Ten of these stand between the ceiling plate of a robot's bay and its thin plastic roof. They carry a sensor mast, two antenna brackets and the roof itself, so that no screw pulls on plastic.

Measure from the ceiling's top face. The ceiling is 4 mm thick with 6.6 mm holes; an M6 × 16 screw comes up through it. The roof is 2.5 mm ABS, its outer face 47 mm up, with 11.5 mm holes. What stands on the roof rests on the pillar's end through steel sleeves or washers, and its M6 screws reach up to 15 mm down. Under the roof a rubber washer, 10 mm inside, 16 mm outside and 1.5 mm thick, keeps rain out when squeezed to about 1.2 mm.

Each screw pulls with about 5 kN. Lengths must match closely, since the mast stands on four of them. That makes 600 a year.

At 600 a year this is a lathe part: 6061-T6 bright bar, 16 mm across, necked, drilled and tapped, then turned round for the other thread. The bar's own diameter matches the rubber washer, so the outside needs no cut.

The pillar is 47 mm long, and its end comes level with the roof's outer face. Sleeves and washers then clamp on metal.

The neck is 10 mm across and 3.7 mm long. It fits the rubber washer and passes the 11.5 mm roof hole with 0.75 mm to spare all round, which lets the plastic grow in the sun. The length is 2.5 mm of roof plus 1.2 mm of squeezed rubber, so the shoulder sets the seal's squeeze.

Round an M6 thread the neck keeps 50 mm² of metal; 5 kN gives 100 MPa. Both threads are 18 mm deep, more than either screw reaches, and one 5 mm bore right through serves both.

The model, in OpenSCAD:

```openscad
// Pillar.

$fn = 96;

BAY_TOP = 852;
ROOF_TOP = 899;
THREAD = 6;
CORE = 5;  // tap drill
LEAD_IN = 0.5;
ROOF_WALL = 2.5;
PILLAR_D = 16;
PILLAR_THREAD = 18;
PILLAR_H = ROOF_TOP - BAY_TOP;
PILLAR_NECK = 10;  // the neck passes the roof, so that the screws clamp metal
PILLAR_SEAT = 1.2;
eps = 0.01;

// A round bar with a broken foot and a neck at the top.
module necked_bar(d, length, neck_d, neck_h) {
    rotate_extrude()
        polygon([
            [0, 0],
            [d / 2 - LEAD_IN, 0],
            [d / 2, LEAD_IN],
            [d / 2, length - neck_h],
            [neck_d / 2, length - neck_h],
            [neck_d / 2, length],
            [0, length]
        ]);
}

// A bore right through and a thread in each end.
module tapped_bore(length, size, depth, bore) {
    translate([0, 0, -eps])
        cylinder(d = bore, h = length + 2 * eps);
    translate([0, 0, -eps])
        cylinder(d = size, h = depth + eps);
    translate([0, 0, length - depth])
        cylinder(d = size, h = depth + eps);
}

difference() {
    necked_bar(PILLAR_D, PILLAR_H, PILLAR_NECK, ROOF_WALL + PILLAR_SEAT);
    tapped_bore(PILLAR_H, THREAD, PILLAR_THREAD, CORE);
}
```
